Turns the three blade pairs of an 11 kV switch inside a gas tank, and keeps them insulated from each other and from earth.

- Datum: the back of the switchgear, 30 mm behind the tank; distances run forward along the shaft.
- Rear bearing: a steel bush, bore 20, from 35 to 49.5, closed behind by the tank wall.
- Blade pairs: centred at 110, 230 and 350, each 16 thick overall, with hexagon bores of 22.4 across flats. On one shaft in three, an earthed steel wheel with the same bore also sits from 50 to 56.
- Drive: an earthed steel spindle begins at 530. Its hexagon socket is 22.3 across flats and 30 deep.
- The shaft is pushed in from the front, through blades already in place.
- Torque: 20 N m, thrown by a spring. Turn: 120 degrees.
- Dry insulating gas, 12 kV class.
- 360 a year.

The shaft must insulate and drive at once, so it is glass-epoxy laminate, G10. A hexagon carries the torque without keys or pins, and it can be bought as rod.

The rod is 22.2 across flats, which leaves 0.1 mm in the socket and 0.2 in the blades. It keeps that size from 50 to 560, so it slides through all six blades and bottoms in the spindle's socket. At 20 N m the shear stress is about 10 MPa, modest for laminate.

Only the rear end is machined: a journal of 19.9 diameter and 13 long, chamfered so that it finds the bush when pushed in blind.

Along the surface there are 104 mm between neighbouring blade pairs, 172 from the front pair to the earthed spindle and about 52 from the rear pair to the bush, or 46 to the steel wheel. The last is the shortest path, and an impulse test must prove it.

CAD program (FreeCAD, mm):

```python
"""Switch shaft."""

import math

import FreeCAD as App
import Part
from FreeCAD import Vector

SHAFT_FLATS = 22.225
SHAFT_X = (37, 50, 560)
JOURNAL_D = 20


def hexagon(flats, z):
    radius = flats / 2 / math.cos(math.radians(30))
    points = [
        Vector(radius * math.cos(math.radians(a)), radius * math.sin(math.radians(a)), z)
        for a in range(0, 360, 60)
    ]
    return Part.Face(Part.makePolygon(points + points[:1]))


journal = Part.makeCylinder((JOURNAL_D - 0.1) / 2, SHAFT_X[1] - SHAFT_X[0], Vector(0, 0, SHAFT_X[0]))
end_edges = [e for e in journal.Edges if abs(e.CenterOfMass.z - SHAFT_X[0]) < 0.01]
journal = journal.makeChamfer(1, end_edges)

shaft = hexagon(SHAFT_FLATS, SHAFT_X[1]).extrude(Vector(0, 0, SHAFT_X[2] - SHAFT_X[1]))

result = journal.fuse(shaft).removeSplitter()
Part.show(result)
```
